- A thin plastic side skin, 3 mm thick, needs one steady point at shoulder height. This part ties it to the robot's frame.
- Datum: an M5 thread in the outer side face of a 20 mm square aluminium post, on the post's centreline.
- The skin's fixing point is at the same height, 82 mm further back. Its inner face there is about 73 mm outboard of the post's face and nearly parallel to it. The skin is slightly bowed, so a steel washer 0.8 mm thick lies between it and this part.
- An M4 screw comes through the skin from outside. Nobody can reach behind to hold a nut.
- A lamp lens begins 11 mm above the screw's axis.
- Load: a hand pushing or pulling the skin with 25 N. The skin's weight is carried lower down.
- One on the left and one on the right; 400 a year.

A folded strip reaches the skin most cheaply: one foot flat on the post, a slanting web, and a pad parallel to the skin. It is laser-cut from 2 mm steel, bent twice and zinc-plated.

The strip is 18 mm high, so its upper edge stays 2 mm under the lens. A pull is the worse case: it acts 77 mm behind the edge of the screw's head, so the strip sees 25 N × 77 mm = 1.9 Nm. Its section modulus is 18 × 2²/6 = 12 mm³, which gives 160 MPa against a yield of 235 MPa. It would yield at about 37 N, which I accept for a cheap part that is easy to change.

The pad takes an M4 clinch nut, so the skin's screw goes in from outside alone. Both holes lie at mid-height. Turned over, the same piece fits the other side, and one part number serves both.

CAD program (FreeCAD, mm):

```python
"""Shoulder stay, as it sits on the left: x points outboard, y back, z up. The datum, the M5 thread in the post's face, lies at (155, -80, 0)."""

import math
import FreeCAD as App
import Part
from FreeCAD import Vector

UP = Vector(0, 0, 1)
LEFT = Vector(1, 0, 0)
CLEAR = {3: 3.4, 4: 4.5, 5: 5.5, 6: 6.6}  # clearance holes, ISO 273
CLINCH = {3: (4.2, 6.3, 1.5), 4: (5.4, 7.9, 2), 5: (6.4, 8.7, 2), 6: (8.7, 11, 4)}  # hole, body, height
WALL = 3  # formed ABS shells
WASHER_GAP = 1.2  # a rubber washer of 1.5, drawn down
POST, POST_X, POST_Y = 20, 145, (-80, 200)
SEAT_WASHER = (9, 4.3, 0.8)  # ISO 7089 M4, between the bowed shell and its flat seats
SEAT_GAP = SEAT_WASHER[2] + 0.05

# The flank screw's place, a washer's gap off the left flank, and the way the flank faces there
STAY_ORIGIN = Vector(232.051, 2.038, 0)
STAY_ANGLE = math.radians(2.126)
STAY_WAY = Vector(math.cos(STAY_ANGLE), math.sin(STAY_ANGLE), 0)


def hole(point, way, d, depth=14):
    """A hole under a screw's head."""
    return Part.makeCylinder(d / 2, depth + 1, point + way, way * -1)


def fold(start, end, corners, t, radius=None):
    """Folded sheet. The corners are those of one face; the metal lies to their left."""
    radius = radius or t
    points = [Vector(x, y, start) for x, y in corners]
    ways = [(b - a).normalize() for a, b in zip(points, points[1:])]
    lefts = [UP.cross(w) for w in ways]
    others = [p + (m + n) * (t / (1 + m.dot(n))) for p, m, n in zip(points, lefts[:1] + lefts, lefts + lefts[-1:])]
    outline = points + others[::-1]
    sheet = Part.Face(Part.makePolygon(outline + outline[:1])).extrude(UP * (end - start))

    def rounded(shape, corner, r):
        middle = corner + UP * ((end - start) / 2)
        return shape.makeFillet(r, [e for e in shape.Edges if (e.CenterOfMass - middle).Length < 0.001])

    for k in range(1, len(points) - 1):
        outside, inside = (points[k], others[k]) if ways[k - 1].cross(ways[k]).z > 0 else (others[k], points[k])
        sheet = rounded(sheet, inside, radius)
        sheet = rounded(sheet, outside, radius + t)
    return sheet


seat, x = STAY_ORIGIN - STAY_WAY * (WASHER_GAP + WALL + SEAT_GAP), POST_X + POST / 2


def inner(along):
    p = seat - STAY_WAY * 2 + UP.cross(STAY_WAY) * along
    return p.x, p.y


stay = fold(-9, 9, [inner(10), inner(-14), (x, POST_Y[0] + 18), (x, POST_Y[0] - 10)], 2)
stay = stay.cut(hole(Vector(x + 2, POST_Y[0], 0), LEFT, CLEAR[5]))
stay = stay.cut(hole(STAY_ORIGIN, STAY_WAY, CLINCH[4][0]))

result = stay
Part.show(result)
```
